Each wheel of a small delivery robot is driven through one pair of spur gears, and this is the gear on the wheel's axle. Its partner has 17 teeth of module 1 at 20°, 10 mm wide, on a shaft 20 mm away, and the wheel must turn at 17/23 of that shaft's speed, about 99 rpm, with 3.5 N m steadily and 5.3 N m at peak. Measured from the inner end of the partner's teeth, the 10 mm axle has a circlip face at −0.25 mm and a bearing's inner ring, 17.1 mm across, at 20 mm; a housing with a 21 mm bore begins at 11.5 mm, the teeth run in a 28 mm greased well, and a 3 × 3 × 16 mm key stands 1.2 mm out of the axle. We need 1,000 a year.

The ratio fixes 23 teeth, and (17 + 23) / 2 gives the 20 mm centres without profile shift. At peak the teeth carry 5.3 / 0.0115 = 461 N over 10 mm of width. I hob them in 42CrMo4 and harden them by induction. The tips are 25 mm across, which leaves 1.5 mm all round in the well.

A hub of 16.5 mm carries on from the teeth to a total length of 20 mm. It passes through the 21 mm bore and stands against the bearing's inner ring alone, with 0.25 mm to spare at the circlip. It is also smaller than the tooth roots, so the hob runs out freely.

The keyway is broached right through, 3 mm wide and 6.4 mm from the axis, which clears the key's top by 0.2 mm. The thinnest place is the hub over the keyway's corners, at about 1.7 mm.

CAD program (CadQuery, mm):

```python
"""Axle gear."""

import math
import cadquery as cq

MODULE = 1
GEAR_TEETH = 23
BACKLASH = 0.1
TEETH_W = 10
GEAR_HUB_D = 16.5
GEAR_L = 20
LEAD_IN = 0.5
GEAR_SEAT_D = 10
KEY_W = 3
KEYWAY_R = 6.4


def teeth(count, phase):
    """An involute spur gear's outline at 20 degrees, with a tooth at the angle phase."""
    pitch, pressure = MODULE * count / 2, math.radians(20)
    base, tip, root = pitch * math.cos(pressure), pitch + MODULE, pitch - 1.25 * MODULE

    def at(r, k, s):
        roll = math.acos(min(base / r, 1))
        half = (math.pi * MODULE - BACKLASH) / (4 * pitch) + math.tan(pressure) - pressure - math.tan(roll) + roll
        a = math.radians(phase) + k * math.tau / count + s * half
        return r * math.cos(a), r * math.sin(a)

    outline = cq.Workplane("XY").moveTo(*at(root, 0, -1))
    for k in range(count):
        outline = (
            outline.lineTo(*at(base, k, -1))
            .threePointArc(at(pitch, k, -1), at(tip, k, -1))
            .threePointArc(at(tip, k, 0), at(tip, k, 1))
            .threePointArc(at(pitch, k, 1), at(base, k, 1))
            .lineTo(*at(root, k, 1))
        )
        if k < count - 1:
            outline = outline.lineTo(*at(root, k + 1, -1))
    return outline.close()


def gear_blank(count, hub, length):
    return (
        teeth(count, 0)
        .extrude(TEETH_W)
        .union(
            cq.Workplane("XY", origin=(0, 0, TEETH_W))
            .circle(hub / 2)
            .extrude(length - TEETH_W)
            .faces(">Z")
            .edges()
            .chamfer(LEAD_IN)
        )
    )


part = (
    gear_blank(GEAR_TEETH, GEAR_HUB_D, GEAR_L)
    .faces(">Z")
    .workplane(origin=(0, 0, 0))
    .hole(GEAR_SEAT_D)
    .edges("%CIRCLE")
    .filter(lambda e: abs(e.radius() - GEAR_SEAT_D / 2) < 1e-6)
    .chamfer(0.3)
)
keyway = cq.Workplane("XY").box(KEYWAY_R, KEY_W, GEAR_L, centered=(False, True, False))

result = part.cut(keyway)
```
